We need the piece that joins each landing leg to the body of a 28 kg spraying drone: 8,000 a year.

Take as datum the point where the leg's axis meets the flat underside of the body plate. The plate is 1.5 mm aluminium, and its edge lies 7.5 mm outboard of the datum. The leg is a 20 mm tube with a 1.2 mm wall, leaning outward by 19° from the vertical. It ends 11 mm short of the datum, measured along its axis, and has a cross hole for an M4 bolt at 28 mm, parallel to the craft's length. Three M4 screws go up into the body: two lie 10.1 mm inboard of the datum and 18.4 mm to either side, one lies 28.5 mm inboard on the centre line.

In the worst landing the ground pushes up with 990 N at a point 165 mm outboard of the datum. Assume that all of it passes through this piece. Mud and chemicals reach it. The leg must be replaceable.

A slanting socket with a flat flange is a casting's shape, and 8,000 a year carries a die. The die opens along the leg's axis, so the flange's edges run parallel to the leg although its face is tilted by 19°.

The leg enters a 20.1 mm bore, 31 mm deep, and stands on the step left by a narrower cored hole above it. The cross bolt only keeps it there. Flats on both sides seat the bolt's head and nut.

The landing tries to pull the flange's inboard edge off the plate. The flange reaches 18 mm outboard, but the plate ends at 7.5 mm, and about the plate's edge the moment is 990 × 0.1575 = 156 N m. Shared by lever, the far screw takes 2.9 kN and the near ones 1.4 kN each, which M4 screws can hold.

The flange is the weak spot. At 5 mm it would bend in the worst landing: 2.9 kN × 15 mm over 48 × 5²/6 mm³ is about 220 MPa beside the boss, well over A380's yield of 160 MPa. So it is 7 mm thick, which brings the stress down to about 110 MPa. The stress peaks in the corner at the boss, which has a 2 mm radius; the flange runs so far outboard to give that radius room. The screws are M4 × 16, which leaves 7.5 mm above the plate for their threads; M4 × 12 would leave only 3.5 mm. A drop test must prove it, and with it the plate, whose edge bears 6.8 kN. Bore and holes are drilled after casting; paint keeps the chemicals off.

The model, in build123d:

```python
"""Leg socket. z runs up along the leg from the axis of the skid at its foot, y points inboard; the brief's datum lies at z = LEG_TOP_T, 508.2 mm."""

import math
from functools import cache
from build123d import *

ARM_Z = 522  # height of the arm tubes' axes
TRACK, SKID_Z, LEG_LEAN = 566, 15, 19
LEAD_IN = 0.6  # chamfer at the mouth of a bore
PLATE_T = 1.5
SEAT_H = 50
SEAT_ROWS = (82, 108, 134)
SEAT_V = 18
FLOOR_Z = ARM_Z - SEAT_H / 2
BELLY_Z = FLOOR_Z - PLATE_T
LEG_BORE = 20.1
LEG_FROM = 12
LEG_L = 485
LEG_TOP_T = (BELLY_Z - SKID_Z) / math.cos(math.radians(LEG_LEAN))
LEG_TOP_Y = TRACK / 2 - (BELLY_Z - SKID_Z) * math.tan(math.radians(LEG_LEAN))
SOCKET_T, SOCKET_DEPTH, SOCKET_BOLT_T = 7, 31, 480  # the flange takes M4 x 16 screws
SOCKET_BLEND = 2  # root of the flange at the boss, where a hard landing bends it
SOCKET_SPREAD, SOCKET_ROW_Y = (SEAT_ROWS[2] - SEAT_ROWS[1]) / math.sqrt(2), (SEAT_ROWS[2] + SEAT_V) / math.sqrt(2)
SOCKET_SCREWS = [(SOCKET_SPREAD, SOCKET_ROW_Y), (-SOCKET_SPREAD, SOCKET_ROW_Y), (0, SOCKET_ROW_Y - SOCKET_SPREAD)]
ADD = Mode.ADD
CUT = Mode.SUBTRACT
UP = (0, 0, 1)


def tan(degrees):
    return math.tan(math.radians(degrees))


def oblong(x0, x1, y0, y1):
    return [(x0, y0), (x1, y0), (x1, y1), (x0, y1)]


def inset(points, by):
    """An outline with its edges moved inward; by: one distance, or one for each edge."""
    flat = [Vector(*p[:2]) for p in points]
    edges = list(zip(flat, flat[1:] + flat[:1]))
    turn = math.copysign(1, sum(a.cross(b).Z for a, b in edges))
    normals = [Vector(0, 0, turn).cross(b - a).normalized() for a, b in edges]
    moves = by if isinstance(by, list) else [by] * len(flat)
    out = []
    for k, p in enumerate(flat):
        m, n, c, d = normals[k - 1], normals[k], moves[k - 1], moves[k]
        det = m.cross(n).Z
        out.append((p.X + (c * n.Y - d * m.Y) / det, p.Y + (d * m.X - c * n.X) / det, *points[k][2:]))
    return out


def outline(points, r=0):
    """A closed wire through corners (x, y) or (x, y, radius)."""
    flat, corners = [Vector(*p[:2]) for p in points], []
    for k, p in enumerate(flat):
        radius = points[k][2] if len(points[k]) > 2 else r
        a, b = (flat[k - 1] - p).normalized(), (flat[(k + 1) % len(flat)] - p).normalized()
        half = math.acos(a.dot(b)) / 2
        corners.append([p + a * radius / math.tan(half), p + (a + b).normalized() * radius * (1 / math.sin(half) - 1), p + b * radius / math.tan(half)] if radius else [p])
    edges = []
    for here, following in zip(corners, corners[1:] + corners[:1]):
        if len(here) > 1:
            edges.append(Edge.make_three_point_arc(*here))
        edges.append(Edge.make_line(here[-1], following[0]))
    return Wire(edges)


def blend(lower, z0, upper, z1, r=0, plane=Plane.XY, mode=ADD):
    """Straight walls from one outline to another."""
    return add(Solid.make_loft([plane.offset(z) * outline(points, r) for points, z in ((lower, z0), (upper, z1))], ruled=True), mode=mode)


def slab(points, z0, z1, draft=0, r=0, plane=Plane.XY, mode=ADD):
    """An outline extruded from z0 to z1, narrowing by the draft angle."""
    if draft:
        return blend(points, z0, inset(points, abs(z1 - z0) * tan(draft)), z1, r, plane, mode)
    return add(Solid.extrude(Face(plane.offset(z0) * outline(points, r)), plane.z_dir * (z1 - z0)), mode=mode)


def rod(a, b, d, draft=0, mode=ADD):
    """A round from a to b, narrowing by the draft angle."""
    way = Vector(b) - Vector(a)
    plane = Plane(a, z_dir=way)
    return add(Solid.make_cone(d / 2, d / 2 - way.length * tan(draft), way.length, plane) if draft else Solid.make_cylinder(d / 2, way.length, plane), mode=mode)


def posts(spots, z0, z1, d, draft=0, mode=ADD):
    with Locations(*[tuple(p[:2]) for p in spots]):
        rod((0, 0, z0), (0, 0, z1), d, draft, mode)


def holes(spots, z0, z1, d, draft=0):
    posts(spots, z0, z1, d, draft, CUT)


def turned(profile, axis=Axis.Z, mode=ADD):
    """Corners (radius, length along the axis) revolved."""
    across = Vector(0, 1, 0) if abs(axis.direction.X) > 0.9 else Vector(1, 0, 0)
    plane = Plane(axis.position, x_dir=across, z_dir=across.cross(axis.direction))
    return add(Solid.revolve(Face(plane * outline(profile)), 360, axis), mode=mode)


def drilled(d, mouth, end, axis=Axis.Z):
    """A blind bore with the drill's point."""
    turned([(0, mouth), (d / 2, mouth), (d / 2, end), (0, end + math.copysign(0.3 * d, end - mouth))], axis, CUT)


def lead_in(mouth, way, d, size=LEAD_IN):
    """The chamfer at the mouth of a bore that runs along way."""
    rod(mouth, Vector(mouth) + Vector(way) * 2 * size, d + 2 * size, 45, CUT)


SOCKET_FACE = Plane((0, 0, LEG_TOP_T), x_dir=(1, 0, 0), z_dir=(0, -tan(LEG_LEAN), 1))  # the belly, seen from a leg


@cache
def make_leg_socket(as_cast=False):
    mouth = LEG_FROM + LEG_L - SOCKET_DEPTH
    flange = [(-24, -2), (-8, -18), (8, -18), (24, -2), (24, 14), (4, 36), (-4, 36), (-24, 14)]  # room for the root's radius outboard, and for the far screw's head inboard
    sunk = [(x, y - SOCKET_T * tan(LEG_LEAN)) for x, y in inset(flange, 0.3)]
    with BuildPart() as socket:
        rod((0, 0, LEG_TOP_T + 6), (0, 0, mouth), 26.6, 1)
        blend(flange, 0, sunk, -SOCKET_T, r=4, plane=SOCKET_FACE)
        fillet(socket.edges(Select.NEW).sort_by(Axis.Z)[0], SOCKET_BLEND)  # the lower of the two edges where the boss meets the flange
        slab(oblong(-13.6, 13.6, -4.5, 4.5), LEG_TOP_T + 6, mouth + 4, 0.9)  # seats of the cross bolt
        slab(oblong(-40, 40, -40, 40), 0, 30, plane=SOCKET_FACE, mode=CUT)
        rod((0, 0, mouth), (0, 0, LEG_FROM + LEG_L), LEG_BORE - 0.6, 1.5, CUT)
        lead_in((0, 0, mouth), UP, LEG_BORE)
        rod((0, 0, LEG_FROM + LEG_L), (0, 0, LEG_TOP_T + 6), 16.6, 3, CUT)
        if not as_cast:
            drilled(LEG_BORE, mouth, LEG_FROM + LEG_L)
            rod((-15, 0, SOCKET_BOLT_T), (15, 0, SOCKET_BOLT_T), 4.2, mode=CUT)
            with Locations(Location(SOCKET_FACE)):
                holes([(x, LEG_TOP_Y - y) for x, y in SOCKET_SCREWS], -SOCKET_T, 0, 4.5)
    return socket.part


result = make_leg_socket()
```
